- Closes the electronics box of a toy quadcopter and lets a child press the power switch. Datum: box centre at its rim, z up, nose +y, mm.
- Box: 34 × 43.5 outside, wall 0.7. A lug 3.8 wide stands out to x ±17.8 on each side, underside at z −3.3. The nose wall has a notch at x −4.5, 3.2 deep, so that the cover goes on one way.
- Four arms, 5.4 wide and 3.3 high, cross the rim at 45°.
- Switch key at (0, −16.7), top at z −1.9: 3 N, 0.25 travel.
- A foam pad 6 × 6 × 8 presses on a sensor at (0, 14.8), whose top is at z −2.85.
- Wires rise to z 4.5. Lights shine up at (±5.2, 0).
- Propeller blades pass over the corners at z 12.5.
- It must come off for repair and stay on in knocks.
- 100,000 a year.

Wires at 4.5 mm set the ceiling at 4.6 mm, and a 0.6 mm wall puts the top at 5.2 mm, well under the blades. The two light domes reach 7.4 mm.

PA6 is chosen because the cover has to spring at its straps and its button. A strap on each side snaps over the lug. The two meet on level faces, so a straight pull does not free the cover: each strap must first be drawn outward about 0.6 mm, clear of its lug. The button is a disc on a tongue 3.2 mm wide, 5.7 mm from the disc's centre to the root, cut free by a 0.6 mm slot. It bends 0.3 mm to reach the switch and 0.25 mm to close it. That adds about 0.7 N to the switch's 3 N once the nylon is moist, and twice that when dry.

A tooth fits the nose notch, and four ribs centre the cover inside the box. A low fence places the foam pad. The piece is injection moulded with the parting at the rim, stepped down round the straps.

The part in CadQuery (millimetres):

```python
"""Cover."""

import math
import cadquery as cq

DRAFT = 1.0
SHUT_OFF = 3  # the lean of edges along which the halves of a mould pass each other
PLAY = 0.1
INSIDE_R = 0.4  # where floors meet walls
LEAD_IN = 0.3
BOX_WALL = 0.7
BODY_W = 34
BODY_L = 43.5
BODY_R = 1.5
FIRST_ARM = 45
MOTOR_CIRCLE_R = 43.4
ARM_W = 5.4
ARM_TOP = 3.3
ARM_R = 1.5
ARM_FROM = 17.5
STRAP_W = 8.4
STRAP_GAP = 4.4
STRAP_TOP = 3.8
COVER_H, COVER_EDGE_R = 5.2, 1
COVER_WALL = 0.6  # thin enough for the button's tongue to spring
DOME_D, DOME_H, DOME_PITCH, DOME_EDGE_R = 5.7, 2.2, 10.4, 0.4
BUTTON_Y, BUTTON_D, BUTTON_SLOT, TONGUE_W, TONGUE_ROOT_Y = -16.7, 6.4, 0.6, 3.2, -11
PLUNGER_D, PLUNGER_GAP = 1.5, 0.3
COVER_STRAP_T, COVER_STRAP_DROP, COVER_BAR_TOP = 1.2, 5.8, -3.5
KEY_PITCH, KEY_T, KEY_L, KEY_DROP = 16, 0.7, 1.6, 1.5  # ribs that centre the cover in the box
TOOTH_X, TOOTH_W, TOOTH_TIP_W, TOOTH_H = -4.5, 4, 3, 3  # one tooth on the nose, so that the cover fits one way only
FENCE_H = 1.5  # round the barometer's pad
BOARD_T = 0.8
BOARD_Z = -4.6
BOARD_TOP = BOARD_Z + BOARD_T
SWITCH_H = 1.9
BAROMETER_Y = 14.8
PAD_W = 6
PAD_R = 0.5


def tan(degrees):
    return math.tan(math.radians(degrees))


def block(width, length, start, end, at=(0, 0), radius=0, angle=DRAFT, edge=0):
    """A drafted rectangular block, full size at height start. radius rounds its corners, and edge its far face."""
    up = end > start
    outline = cq.Sketch().rect(width, length)
    if radius:
        outline = outline.vertices().fillet(radius)
    plane = cq.Plane(origin=(*at, start), xDir=(1, 0, 0), normal=(0, 0, 1 if up else -1))
    solid = cq.Workplane(plane).placeSketch(outline).extrude(abs(end - start), taper=angle)
    if edge:
        solid = solid.faces(">Z" if up else "<Z").edges().fillet(edge)
    return solid


def turned(*points):
    """A profile of (radius, height) points revolved about z."""
    return cq.Workplane("XZ").polyline(points).close().revolve(360, (0, 0, 0), (0, 1, 0))


def cover_tooth():
    """The tooth that hangs from the cover's nose wall."""
    root, tip = TOOTH_W / 2, TOOTH_TIP_W / 2
    return (
        cq.Workplane("XZ", origin=(TOOTH_X, (BODY_L - COVER_WALL) / 2, 0))
        .polyline([(-root, 0), (-tip, -TOOTH_H), (tip, -TOOTH_H), (root, 0)])
        .close()
        .extrude(COVER_WALL / 2, both=True)
    )


def cover_room():
    """The inside of the cover and of its two light domes."""
    room = block(BODY_W - 2 * COVER_WALL, BODY_L - 2 * COVER_WALL, 0, COVER_H - COVER_WALL, radius=BODY_R - COVER_WALL, edge=INSIDE_R)
    r, top = DOME_D / 2 - COVER_WALL, COVER_H + DOME_H - COVER_WALL
    dome = turned((0, COVER_H - COVER_WALL), (r, COVER_H - COVER_WALL), (r - PLAY / 2, top), (0, top))
    for x in (-DOME_PITCH / 2, DOME_PITCH / 2):
        room = room.union(dome.translate((x, 0, 0)))
    return room


def inside_straps():
    """The room between the cover's two straps, which widens toward their tips."""
    return block(BODY_W + PLAY + 2 * COVER_STRAP_DROP * tan(SHUT_OFF), BODY_L, -COVER_STRAP_DROP, 0, angle=SHUT_OFF)


def arm_notch():
    """The notch in the cover's wall for an arm along +x, round at its shoulders."""
    half, bottom, top = ARM_W / 2 + 2 * PLAY, -PLAY, ARM_TOP + PLAY
    low, high = half - bottom * tan(SHUT_OFF), half - top * tan(SHUT_OFF)
    return (
        cq.Workplane("YZ", origin=(ARM_FROM, 0, 0))
        .polyline([(low, bottom), (high, top), (-high, top), (-low, bottom)])
        .close()
        .extrude(MOTOR_CIRCLE_R - ARM_FROM)
        .edges("|X and >Z")
        .fillet(ARM_R)
    )


def button_outline(grow=0):
    """The button's disc and tongue, as thick as the ceiling."""
    length = TONGUE_ROOT_Y - BUTTON_Y
    plane = cq.Workplane("XY", origin=(0, BUTTON_Y, COVER_H - COVER_WALL))
    tongue = plane.center(0, length / 2).rect(TONGUE_W + grow, length).extrude(COVER_WALL)
    return plane.circle((BUTTON_D + grow) / 2).extrude(COVER_WALL).union(tongue)


def make_cover():
    side, ceiling = BODY_W / 2, COVER_H - COVER_WALL
    strap = (
        block(2 * COVER_STRAP_T, STRAP_W, -COVER_STRAP_DROP, STRAP_TOP, (side + 2 * PLAY, 0), angle=DRAFT / 2)
        .cut(block(4 * COVER_STRAP_T, STRAP_GAP, STRAP_TOP, COVER_BAR_TOP, (side, 0), angle=DRAFT / 2))
        .cut(inside_straps())
        .faces("<Z")
        .edges("<X")
        .chamfer(LEAD_IN)
    )

    cover = block(BODY_W, BODY_L, 0, COVER_H, radius=BODY_R, edge=COVER_EDGE_R)
    dome = turned((0, COVER_H), (DOME_D / 2, COVER_H), (DOME_D / 2 - PLAY / 2, COVER_H + DOME_H), (0, COVER_H + DOME_H))
    for x in (-DOME_PITCH / 2, DOME_PITCH / 2):
        cover = cover.union(dome.translate((x, 0, 0)))
    cover = cover.edges(">Z").fillet(DOME_EDGE_R)
    cover = cover.union(strap).union(strap.rotate((0, 0, 0), (0, 0, 1), 180))
    cover = cover.cut(cover_room())
    notch = arm_notch()
    for k in range(4):
        cover = cover.cut(notch.rotate((0, 0, 0), (0, 0, 1), FIRST_ARM + 90 * k))

    # Keys that centre it on the box
    inside = BODY_L / 2 - BOX_WALL
    for x in (-KEY_PITCH / 2, KEY_PITCH / 2):
        for end in (-1, 1):
            cover = cover.union(
                block(KEY_T + PLAY, KEY_L + 4 * PLAY, ceiling, 0, (x, end * (inside - KEY_L / 2 + PLAY)), angle=DRAFT / 2)
            ).union(
                block(KEY_T, KEY_L - 2 * PLAY, 0, -KEY_DROP, (x, end * (inside - KEY_L / 2)), angle=3)
            )
    cover = cover.union(cover_tooth())

    # A fence on the ceiling places the barometer's pad
    room = PAD_W + 2 * PLAY
    cover = cover.union(
        block(room + 2 * COVER_WALL, room + 2 * COVER_WALL, ceiling, ceiling - FENCE_H, (0, BAROMETER_Y), PAD_R + COVER_WALL)
    ).cut(
        block(room + PLAY, room + PLAY, ceiling - FENCE_H, ceiling, (0, BAROMETER_Y), PAD_R)
    )

    # The button: a disc on a tongue, cut free by a slot, with a plunger down to the switch
    cover = cover.cut(button_outline(2 * BUTTON_SLOT).cut(button_outline()))
    tip = BOARD_TOP + SWITCH_H + PLUNGER_GAP
    plunger = turned((0, tip), (PLUNGER_D / 2 - PLAY, tip), (PLUNGER_D / 2, ceiling), (0, ceiling))
    return cover.union(plunger.translate((0, BUTTON_Y, 0)))


result = make_cover()
```
